- Top and sides of a clip-in backup battery; locks into a holder, released by one finger.
- Datum, mm: pin axis x = 0, far wall y = 63, floor z = 0.
- Holder: walls 37.4 apart, height 20. Pin 1.6 wide, z 1.7–2.8, tip y = −0.2, on a post 3 high at y = −4.2. Groove x −6.6 to −5.5, y −0.2 to 3.2, between ridges 1 thick, 0.9 high.
- Cell 33.8 × 10.6, corners R4, centre z = 10.8, y 10.2–60.1 with washer; swells to 11.4; 0.7 foam above.
- Board x ±16.95, y 5.05–61.45, z 3.3–4.3. Tongue x −16.7 to −8.1, out to y = 2.4. Socket x −15.9 to −8.9, top z = 7.25. Insulator on the board, 0.5 thick.
- Cover meets it at z = 1.0 and is welded on. Its lip, 0.2 inside the walls, carries the board at z = 3.3; the lip's ledge, x −16.9 to −7.9, stands in the window under the tongue.
- Label on top, 0.15 thick.
- Holds 10 N lift; releases below 15 N.
- 10–45 °C, V-0, 20,000 a year.

The cell nearly fills the width, so the walls can only be thin: 1.2 mm in V-0 PC-ABS, 37.0 mm overall. It is injection moulded, with 0.5° draft and one slide for the latch face.

The end wall steps back 3.5 mm to clear the holder's ridges. A guide foot 0.7 mm thick runs in the groove. The latch is an arm of the same moulding, 8 mm wide and 1.6 mm thick, hung from near the roof so that it bends gently. Its teeth stand out 0.9 mm and catch 0.7 mm of the pin; ramps below them let the pin pass on the way in. The hood over the pin has its axis level with the pin's top, z = 2.8, so that its round bore is a full 2.0 mm wide past the pin. With the axis at z = 2.1 the bore would be only 1.43 mm wide at the pin's top, where the pin is 1.6 mm. The pin's corners would then hold the pack 0.1 mm high, which is all the play the teeth have below the pin, so it might not lock. Ribs behind the arm stop it after about 1 mm, at an estimated 14 N.

Inside, ribs stand about 0.1 mm off the board's edges and the cell's sides. They clear the cell's shoulders even when it is 11.4 mm thick. The window leaves at least 0.4 mm beside the socket. A recess 0.2 mm deep keeps the label below the surface.

The part in CadQuery (millimetres):

```python
"""Shell."""

from math import radians, tan
import cadquery as cq

WIDTH, LENGTH, HEIGHT = 37.0, 63.0, 18.0
EDGE_R, DRAFT = 1.2, 0.5
WALL, CORNER_R, ROOT_R = 1.2, 0.5, 0.3
LEAN = tan(radians(DRAFT))
SEAM = 1.0
STEP = 3.5  # the end wall stands back so far at the socket and behind the latch
SIDE, ROOF = WIDTH / 2, HEIGHT - WALL
RECESS_DEPTH, RECESS_MARGIN, RECESS_FAR_MARGIN, RECESS_R = 0.2, 2.3, 1.6, 1.0
ARM_W, ARM_FOOT = 8.0, 0.1
ARM_T = 1.6
SLOT_W, SLOT_TOP, SLOT_R = 1.3, 15.3, 0.55
POCKET = ARM_W / 2 + SLOT_W
GUIDE_FOOT_T, GUIDE_FOOT = 0.7, 0.3  # the foot and the outer face meet the holder
GUIDE_T = 1.1
STEP_X = -POCKET - GUIDE_T
WING_W, WING_OUT, WING_FOOT, WING_TIP, WING_TOP = 1.9, 3.0, 0.15, 2.9, 16.6
WING_KNEE, WING_R, HOOD_EDGE_R = (-0.6, 7.5), 0.4, 0.2
SCOOP_R, SCOOP_DRAFT = 3.0, 3.0
HOOD_R, HOOD_BORE_R, HOOD_Z, HOOD_OUT, HOOD_DRAFT = 1.65, 1.0, 2.8, 2.0, 8.0  # radii at its mouth; its axis is level with the pin's top
TOOTH_W, TOOTH_GAP, TOOTH_OUT, TOOTH_TOP = 1.3, 0.4, 0.9, 1.6
RAMP_RUN, RAMP_ANGLE = 1.2, 42.0  # the teeth's lead-in runs on under the arm
NOTCH_W, NOTCH_TOP = 0.5, 0.6
RIDGE_W, RIDGE_R, RIDGE_Z = 2.9, 0.2, (5.2, 8.1)
STOP_GAP, STOP_Z, STOP_PITCH = 1.0, 2.5, 5.0  # the teeth go back 1.1, to clear a holder's pin that they overlap by 0.7
SOCKET_X = -12.4
SOCKET_W = 7.0
SOCKET_H = 2.95
BOARD_Z = 3.3
BOARD_T = 1.0
BOARD_PLAY = 0.35
BOARD_TOP = BOARD_Z + BOARD_T
BOARD_SIDE, BOARD_FRONT, BOARD_BACK = SIDE - WALL - BOARD_PLAY, STEP + WALL + BOARD_PLAY, LENGTH - WALL - BOARD_PLAY
WINDOW_W, WINDOW_PLAY = 9.4, 0.3
SOCKET_PLAY, SOCKET_HEADROOM = 0.5, 0.4  # the ribs stop the board well before the window meets the socket
LIP_PLAY = 0.2
CELL_L = 49.6
CELL_R = 4.0
CELL_Y = 10.5
CELL_T_MOST = 11.4  # charged and aged
WASHER_T = 0.3
INSULATOR_T = 0.5
RIB_T, RIB_OUT, RIB_PITCH, SADDLE_PITCH, RIB_LEAD = 1.0, 3.5, 20.0, 32.0, 0.4
RIB_PLAY, CELL_PLAY, RIB_LIFT = 0.1, 0.2, 0.3  # round the board, at the cell's ends and shoulders, over the insulator
INSULATOR_TOP = BOARD_TOP + INSULATOR_T
CELL_Z = (INSULATOR_TOP + ROOF) / 2  # each face has room to swell by 0.7
CELL_MID = CELL_Y + CELL_L / 2
TERMINAL_Y = CELL_Y - WASHER_T
FRONT_STOP, BACK_STOP = TERMINAL_Y - CELL_PLAY, CELL_Y + CELL_L + CELL_PLAY


def stepped(side, front, step_front, back, step_x):
    """The corners of a plan whose front edge stands back on the socket's side."""
    return [(-side, step_front), (step_x, step_front), (step_x, front), (side, front), (side, back), (-side, back)]


def shell_body():
    """The shell's drafted outside, with the label's recess."""
    main = (
        cq.Workplane("XY", origin=(0, (STEP + LENGTH) / 2, SEAM))
        .rect(WIDTH, LENGTH - STEP)
        .extrude(HEIGHT - SEAM, taper=DRAFT)
    )
    front = (
        cq.Workplane("XY", origin=((STEP_X + SIDE) / 2, LENGTH / 4, SEAM))
        .rect(SIDE - STEP_X, LENGTH / 2)
        .extrude(HEIGHT - SEAM, taper=DRAFT)
    )
    body = (
        main.union(front)
        .edges()
        .filter(lambda e: e.Center().z > SEAM + 1 and abs(e.Center().x - STEP_X) > 1)
        .fillet(EDGE_R)  # the rim and the step stay sharp
    )
    margin = RECESS_MARGIN
    recess = (
        cq.Workplane("XY", origin=(0, 0, HEIGHT - RECESS_DEPTH))
        .polyline(stepped(SIDE - margin, margin, STEP + margin, LENGTH - RECESS_FAR_MARGIN, STEP_X + EDGE_R))
        .close()
        .extrude(RECESS_DEPTH)
        .edges("|Z")
        .fillet(RECESS_R)
    )
    return body.cut(recess)


def arch(plane, radius, foot):
    """A round-topped outline about the hood's axis, down to foot."""
    return (
        plane.moveTo(-radius, HOOD_Z)
        .lineTo(-radius, foot)
        .lineTo(radius, foot)
        .lineTo(radius, HOOD_Z)
        .threePointArc((0, HOOD_Z + radius), (-radius, HOOD_Z))
        .close()
    )


def drafted_arch(radius, foot, out, taper):
    """An arch from its mouth, out before the arm, to the middle of the arm; it narrows inward by taper."""
    depth = out + ARM_T / 2
    mouth = arch(cq.Workplane("XZ", origin=(0, -out, 0)), radius, foot)
    return arch(mouth.workplane(offset=-depth), radius - depth * tan(radians(taper)), foot).loft(ruled=True)


def latch_hood(sunk):
    """An arch that tapers toward its mouth and ends at the teeth's top."""
    bore = arch(cq.Workplane("XZ", origin=(0, -HOOD_OUT, 0)), HOOD_BORE_R, 0).extrude(-HOOD_OUT - sunk)
    return (
        drafted_arch(HOOD_R, TOOTH_TOP, HOOD_OUT, -HOOD_DRAFT)
        .cut(bore)
        .edges("%CIRCLE and <Y")
        .fillet(HOOD_EDGE_R)
    )


def latch_face():
    """What stands on the arm: two swept wings for the finger, a hood over the holder's pin, two teeth that catch under it, grip ridges."""
    sunk = ARM_T / 2
    wings = (
        cq.Workplane("YZ", origin=(-ARM_W / 2, 0, 0))
        .moveTo(HEIGHT * LEAN, WING_TOP)
        .lineTo(*WING_KNEE)
        .tangentArcPoint((-WING_OUT, WING_TIP), relative=False)
        .lineTo(-WING_OUT, WING_FOOT)
        .lineTo(0, ARM_FOOT)
        .lineTo(sunk, ARM_FOOT)
        .lineTo(sunk, WING_TOP)
        .close()
        .extrude(ARM_W)
        .edges("|X and <Y")
        .fillet(WING_R)
        .cut(cq.Workplane("XY").box(ARM_W - 2 * WING_W, 2 * WING_OUT, HEIGHT, centered=(True, True, False)))
        .cut(drafted_arch(SCOOP_R, -1, WING_OUT, SCOOP_DRAFT))
    )
    teeth = (
        cq.Workplane("XY", origin=(0, (sunk - TOOTH_OUT) / 2, ARM_FOOT))
        .rarray(TOOTH_W + TOOTH_GAP, 1, 2, 1)
        .rect(TOOTH_W, TOOTH_OUT + sunk)
        .extrude(TOOTH_TOP - ARM_FOOT)
    )
    ridges = (
        cq.Workplane("YZ", origin=(-RIDGE_W / 2, 0, 0))
        .pushPoints([(z * LEAN, z) for z in RIDGE_Z])
        .circle(RIDGE_R)
        .extrude(RIDGE_W)
    )
    return wings.union(latch_hood(sunk)).union(teeth).union(ridges)


def flank(at, way, foot, top):
    """A rib's face in section: a lead-in at its foot, then draft. way is the side on which the rib stands."""
    return [(at + way * RIB_LEAD / 2, foot), (at, foot + RIB_LEAD), (at - way * (top - foot - RIB_LEAD) * LEAN, top)]


def core_room():
    """What the ribs leave free for board and cell."""
    side, lift, top = BOARD_SIDE + RIB_PLAY, INSULATOR_TOP + RIB_LIFT, CELL_Z + CELL_T_MOST / 2 + CELL_PLAY
    across = (
        cq.Workplane("XZ")
        .polyline(flank(side, 1, BOARD_Z, top) + flank(-side, -1, BOARD_Z, top)[::-1])
        .close()
        .extrude(-LENGTH)
        .edges("|Y and >Z")
        .fillet(CELL_R)
    )
    back = flank(BOARD_BACK + RIB_PLAY, 1, BOARD_Z, lift) + flank(BACK_STOP, 1, lift, ROOF)
    front = flank(BOARD_FRONT - RIB_PLAY, -1, BOARD_Z, lift) + flank(FRONT_STOP, -1, lift, ROOF)
    along = cq.Workplane("YZ", origin=(-SIDE, 0, 0)).polyline(back + front[::-1]).close().extrude(WIDTH)
    return across.intersect(along)


def drafted_ribs(points, width, length, foot):
    """Ribs that widen from their foot up to the roof; points are the middles of their front edges."""
    grown = 2 * (ROOF - foot) * LEAN
    ribs = cq.Workplane("XY")
    for x, y in points:
        rib = (
            cq.Workplane("XY", origin=(x, y + length / 2, foot))
            .rect(width, length)
            .workplane(offset=ROOF - foot)
            .rect(width + grown, length + grown)
            .loft(ruled=True)
        )
        ribs = ribs.union(rib)
    return ribs


def core_ribs():
    """Ribs that locate the board at its four edges and keep it on the lip, and that stop the cell itself at its ends and sides; they clear its shoulders when it is thickest."""
    rows = (FRONT_STOP - RIB_T / 2, CELL_MID - SADDLE_PITCH / 2, CELL_MID + SADDLE_PITCH / 2)
    rib_x = (WIDTH - WALL - RIB_OUT) / 2
    sides = drafted_ribs([(x, y - RIB_T / 2) for y in rows for x in (-rib_x, rib_x)], RIB_OUT, RIB_T, BOARD_Z)
    back = drafted_ribs(
        [(-RIB_PITCH / 2, BACK_STOP), (RIB_PITCH / 2, BACK_STOP)], RIB_T, LENGTH - WALL / 2 - BACK_STOP, BOARD_Z
    )
    front = drafted_ribs([(0, STEP + WALL / 2)], RIB_T, WALL / 2 + BOARD_PLAY - RIB_PLAY, BOARD_Z)
    return sides.union(back).union(front).cut(core_room())


# the room for cell and board, and the pocket that the arm bends into
room_plan = stepped(SIDE - WALL, WALL, STEP + WALL, LENGTH - WALL, POCKET + WALL)
room = (
    cq.Workplane("XY", origin=(0, 0, SEAM))
    .placeSketch(cq.Sketch().polygon(room_plan + room_plan[:1]).vertices().fillet(CORNER_R))
    .extrude(ROOF - SEAM, taper=DRAFT)
)
pocket = (
    cq.Workplane("XY", origin=(0, (ARM_T + STEP) / 2, SEAM))
    .rect(2 * POCKET, STEP - ARM_T)
    .extrude(ROOF - SEAM, taper=DRAFT)
)
shell = (
    shell_body()
    .cut(room)
    .cut(pocket)
    .faces("|Z")
    .filter(lambda f: abs(f.Center().z - ROOF) < 0.1)
    .edges()
    .fillet(ROOT_R)
)
shell = shell.union(core_ribs())

# ribs that stop the arm at the height where the finger presses
stop_y = ARM_T + STOP_GAP
shell = shell.union(
    drafted_ribs([(-STOP_PITCH / 2, stop_y), (STOP_PITCH / 2, stop_y)], RIB_T, STEP + WALL / 2 - stop_y, STOP_Z)
)

# the arm and the guide rib reach below the seam
arm = cq.Workplane("XY", origin=(0, 0, ARM_FOOT)).box(ARM_W, ARM_T, SEAM - ARM_FOOT, centered=(True, False, False))
guide = cq.Workplane("XY", origin=(STEP_X, 0, GUIDE_FOOT)).box(
    GUIDE_FOOT_T, STEP - LIP_PLAY, SEAM - GUIDE_FOOT, centered=False
)
shell = shell.union(arm).union(guide).union(latch_face())

# the teeth's lead-in
ramp_w = TOOTH_GAP + 2 * TOOTH_W
ramp = (
    cq.Workplane("YZ", origin=(-ramp_w / 2, -TOOTH_OUT, ARM_FOOT))
    .polyline([(0, 0), (RAMP_RUN, 0), (0, RAMP_RUN / tan(radians(RAMP_ANGLE)))])
    .close()
    .extrude(ramp_w)
)
shell = shell.cut(ramp)

# slots beside the arm, notches beside its teeth
slot_y = (ARM_T + STEP) / 2
slot = (
    cq.Workplane("XZ", origin=(0, slot_y, 0))
    .polyline([
        (ARM_W / 2, SEAM),
        (POCKET, SEAM),
        (POCKET - (SLOT_TOP - SEAM) * LEAN, SLOT_TOP),
        (ARM_W / 2, SLOT_TOP),
    ])
    .close()
    .extrude(2 * slot_y)
    .edges("|Y and >Z")
    .fillet(SLOT_R)
)
notch_x = (TOOTH_GAP + NOTCH_W) / 2 + TOOTH_W
notches = (
    cq.Workplane("XZ", origin=(0, slot_y, 0))
    .pushPoints([(-notch_x, NOTCH_TOP / 2), (notch_x, NOTCH_TOP / 2)])
    .rect(NOTCH_W, NOTCH_TOP)
    .moveTo(0, NOTCH_TOP / 2)
    .rect(TOOTH_GAP, NOTCH_TOP)
    .extrude(2 * slot_y)
)
shell = shell.cut(slot).cut(slot.mirror("YZ")).cut(notches)

# the window for ledge, tongue and socket, open to the rim
for width, height in (
    (WINDOW_W, BOARD_TOP + WINDOW_PLAY - SEAM),
    (SOCKET_W + 2 * SOCKET_PLAY, BOARD_TOP + SOCKET_H + SOCKET_HEADROOM - SEAM),
):
    top = width / 2 - height * LEAN
    window = (
        cq.Workplane("XZ", origin=(SOCKET_X, STEP, SEAM))
        .polyline([(-width / 2, 0), (width / 2, 0), (top, height), (-top, height)])
        .close()
        .extrude(-WALL - CORNER_R)
    )
    shell = shell.cut(window)

result = shell
```
